Most heavily loaded of the intermediate gears in a hobby servo, this one links an acetal pinion to the acetal output wheel. It spins on a fixed 1.2 mm steel pin; its lower end is z = 0 and rests on another gear, 3.8 mm across.

The driving pinion is 9 mm away: 10 teeth, module 0.4, 20°, shift +0.4 module and thickened by 0.15 module, in mesh from z 4.55 to 7.15. The driven wheel is 11 mm away on the opposite side: 32 teeth, module 0.5, 25°, shift −0.1 module and thickened by 0.2 module, z −0.4 to 4.1. Ratios are 3.5:1 and 2.67:1.

Above, a fixed boss 3.4 mm across ends at z 6.15. Nothing may reach beyond 7.5 mm from the pin. Stall puts 57 N on the output mesh; speed is 129 rpm. Greased, −20 to 60 °C, 300,000 yearly.

The output mesh decides the material. With 57 N on teeth of module 0.5, I use 30% glass-filled nylon. It is stronger than the acetal on either side, so its 12-tooth pinion can be thinned by 0.2 module to make room for the thickened output teeth. At 25° twelve teeth need no shift against undercut; +0.1 matches the wheel.

The pinion is 4.55 mm tall, which puts the upper wheel 0.45 mm above the output wheel. That upper wheel has 35 teeth, a 2.6 mm face and a 14.5 mm tip circle, inside the 7.5 mm limit.

The fixed boss comes down lower than the top of those teeth, so I dish the wheel 8.4 mm across down to a 1.4 mm web. This leaves 0.2 mm of end play under the boss.

It is injection moulded with both rows of teeth and the 1.23 mm bore in one core.

CAD program (CadQuery, mm):

```python
"""Gear 3."""

from math import acos, cos, pi, radians, sin, tan
import cadquery as cq

LEAD_IN, INSIDE_R = 0.3, 0.4
STAGES = [(0.3, 10, 50, 20), (0.3, 10, 50, 25), (0.4, 10, 35, 20), (0.5, 12, 32, 25)]
TOOTH_FORMS = [(0.4, 0.1, 1, 0.2), (0.2, 0.2, 1.1, 0.15), (0.4, 0.15, 1.05, 0.1), (0.1, -0.2, 0.9, 0.1)]
ROOT_ROOM = 0.25  # in modules, under the tips of the mate
PIN_D = 1.2
PIN_PLAY = 0.03
GEAR_GAP = 0.45  # between gears that pass over each other
GEAR3_FACE = 2.6
OUTPUT_FACE = 4.1
GEAR3_PINION = OUTPUT_FACE + GEAR_GAP
GEAR3_WEB, GEAR3_DISH_D = 1.4, 8.4


def turned(*points):
    """Half a section (radius, z), revolved about z."""
    return cq.Workplane("XZ").polyline(points).close().revolve(360, (0, 0, 0), (0, 1, 0))


def teeth(z, module, count, pressure_angle, shift, thicker, addendum, dedendum, first):
    """An involute spur gear at height z, with a tooth at the angle first, and round roots."""
    angle, pitch = radians(pressure_angle), module * count / 2
    base, tip, root = pitch * cos(angle), pitch + module * (addendum + shift), pitch - module * (dedendum - shift)
    involute = lambda a: tan(a) - a
    half = lambda r: (pi / 2 + 2 * shift * tan(angle) + thicker) / count + involute(angle) - involute(acos(min(base / r, 1)))
    low = max(base, root + 0.35 * module)
    radii = [low + (tip - low) * f for f in (0, 0.12, 0.35, 0.65, 1)]
    at = lambda r, a: (r * cos(a), r * sin(a))
    gear = cq.Workplane("XY", origin=(0, 0, z))
    for k in range(count):
        a, step = radians(first) + 2 * pi * k / count, 2 * pi / count
        gear = (
            gear.spline([at(r, a - half(r)) for r in radii])
            .threePointArc(at(tip, a), at(tip, a + half(tip)))
            .spline([at(r, a + half(r)) for r in reversed(radii)])
            .threePointArc(at(root, a + step / 2), at(low, a + step - half(low)))
        )
    return gear.close()


def pinion(z, stage, toward):
    """The pinion of a stage, with a tooth toward its wheel."""
    module, count, _, angle = STAGES[stage]
    shift, thicker, addendum, backlash = TOOTH_FORMS[stage]
    return teeth(z, module, count, angle, shift, thicker - backlash / 2, addendum, 1 + ROOT_ROOM, toward)


def wheel(z, stage, toward):
    """The wheel of a stage, with a gap toward its pinion."""
    module, _, count, angle = STAGES[stage]
    shift, thicker, addendum, backlash = TOOTH_FORMS[stage]
    return teeth(z, module, count, angle, -shift, -thicker - backlash / 2, 1, addendum + ROOT_ROOM, toward + 180 / count)


def pin_bore(z0, z1):
    """The running bore of a compound gear, with a lead-in at each end."""
    r = (PIN_D + PIN_PLAY) / 2
    return turned((0, z0), (r + 0.1, z0), (r, z0 + LEAD_IN), (r, z1 - LEAD_IN), (r + 0.1, z1), (0, z1))


web_top = GEAR3_PINION + GEAR3_WEB
wheel_top = GEAR3_PINION + GEAR3_FACE
dish_r = GEAR3_DISH_D / 2
floor_r = dish_r - (wheel_top - web_top) * tan(radians(10))
dish = (
    turned((0, web_top), (floor_r, web_top), (dish_r, wheel_top), (0, wheel_top))
    .faces("<Z")
    .edges()
    .fillet(INSIDE_R)
)

result = (
    pinion(0, 3, 90)
    .extrude(GEAR3_PINION)
    .union(wheel(GEAR3_PINION, 2, 270).extrude(GEAR3_FACE))
    .cut(dish)
    .cut(pin_bore(0, web_top))
)
```
